A solenoid coil slides over a steel tube, and this nut holds it there. Undoing it is all a fitter should need to change the coil. Datum: the outer face of the coil's steel end washer, z outward.

The tube is 22 across and ends at z = 22.9, with an M22 x 1.5 thread from z = 13.4. A brass piece 17.94 across goes on to z = 26.6; its end must stay reachable with a punch. An O-ring 22 x 1.5 on the tube has to keep water out of both the tube's gap and the washer's face.

The nut is tightened to 5 Nm, with oily hands at first. The coil can be 45 mm across and the nut should not stand out beyond it. Hot coil, rain and oil outside. 60,000 a year.

5 Nm on M22 give about 1.1 kN, little enough for plastic, and PA6-GF30 does not rust on the tube. It is moulded on an unscrewing core.

The thread starts at z = 14.9, a turn beyond the start of the tube's, so the nut always seats on the washer first. That leaves about 7 mm of full thread engaged. The end wall is 2.2 thick, 0.9 mm clear of the tube, with an 18.4 hole for the brass piece.

At the foot, a 45° cone 2.1 deep presses the O-ring on tube and washer together. The ring fills 80% of that corner and is squeezed by about 18%. The foot's 32 mm rim carries the clamp force at some 4 N/mm².

Outside, the nut is 33.4 across with twelve flutes for grip. They leave about 2.7 mm of wall and widen toward the tip, so the mould draws off.

CAD program (CadQuery, mm):

```python
"""Coil nut."""

from math import radians, tan
import cadquery as cq

DRAFT = 0.6
STROKE, FREE_PLAY = 3, 0.2
TUBE_D = 22
FLANGE_T = 4.2
POLE_FACE = 23.5
COLLAR_L = 2.8
CONE_L = 2.8
RING_L = 10.8
RING_AT = POLE_FACE + COLLAR_L - CONE_L
TUBE_AT = RING_AT + RING_L - CONE_L
SHIM_T = 0.3
TRAVEL = STROKE + FREE_PLAY
ARMATURE_L = 26
ARMATURE_AT = POLE_FACE + SHIM_T + TRAVEL
HEAD_T = 1.5
BUSH_AT = ARMATURE_AT + ARMATURE_L + HEAD_T
BEAD_TO = 9.5
BEAD_LAND = 2
TUBE_PITCH, TUBE_THREAD_L, TUBE_SEAT = 1.5, 9.5, BUSH_AT - TUBE_AT
TUBE_L = TUBE_SEAT + BEAD_TO + BEAD_LAND + TUBE_THREAD_L
BUSH_D = 18
CAN_L = 53
CAN_RIM = 0.4
FLUX_T = 3
COIL_SEAL_GAP, COIL_SEAL_CONE = 1.2, 2.1  # O-rings 22 x 1.5
FLUX_AT = [FLANGE_T + COIL_SEAL_GAP, CAN_L - CAN_RIM - FLUX_T]
NUT_AT, NUT_L, NUT_D, NUT_TIP_D, NUT_FACE_D = FLUX_AT[1] + FLUX_T, 26, 33.4, 32.2, 25
NUT_FOOT_D, NUT_FOOT_L, NUT_BEVEL, NUT_WALL = 32, 2, 3.8, 2.2
FLUTES, FLUTE_D, FLUTE_CIRCLE, FLUTE_FROM = 12, 6.2, 34.2, 4
NUT_BORE = TUBE_D + 0.4
NUT_THREAD_FROM = TUBE_AT + TUBE_L - TUBE_THREAD_L + TUBE_PITCH - NUT_AT  # seated, a turn of the tube's thread is spare


def revolved(*corners):
    """A section of (diameter, z) corners, revolved about the z axis."""
    return (
        cq.Workplane("XZ")
        .polyline([(d / 2, z) for d, z in corners])
        .close()
        .revolve(360, (0, 0, 0), (0, 1, 0))
    )


def drafted(length):
    """What a moulded diameter gains over that length."""
    return 2 * length * tan(radians(DRAFT))


nut = revolved((0, 0), (NUT_FOOT_D, 0), (NUT_FOOT_D, NUT_FOOT_L), (NUT_D, NUT_FOOT_L),
               (NUT_TIP_D, NUT_L - NUT_BEVEL), (NUT_FACE_D, NUT_L), (0, NUT_L))

flutes = (
    cq.Workplane("XY", origin=(0, 0, FLUTE_FROM))
    .polarArray(FLUTE_CIRCLE / 2, 0, 360, FLUTES)
    .circle(FLUTE_D / 2)
    .extrude(NUT_L, taper=-DRAFT)
)

# the cone presses the O-ring on both the tube and the flux washer
seal = revolved((0, 0), (TUBE_D + 2 * COIL_SEAL_CONE, 0), (TUBE_D, COIL_SEAL_CONE), (0, COIL_SEAL_CONE))

bore = revolved(
    (0, 0),
    (NUT_BORE + drafted(NUT_THREAD_FROM), 0),
    (NUT_BORE, NUT_THREAD_FROM),
    (TUBE_D, NUT_THREAD_FROM),  # M22 x 1.5
    (TUBE_D, NUT_L - NUT_WALL),
    (BUSH_D + 0.4, NUT_L - NUT_WALL),
    (BUSH_D + 0.4, NUT_L),
    (0, NUT_L),
)

result = nut.cut(flutes).cut(seal).cut(bore)
```
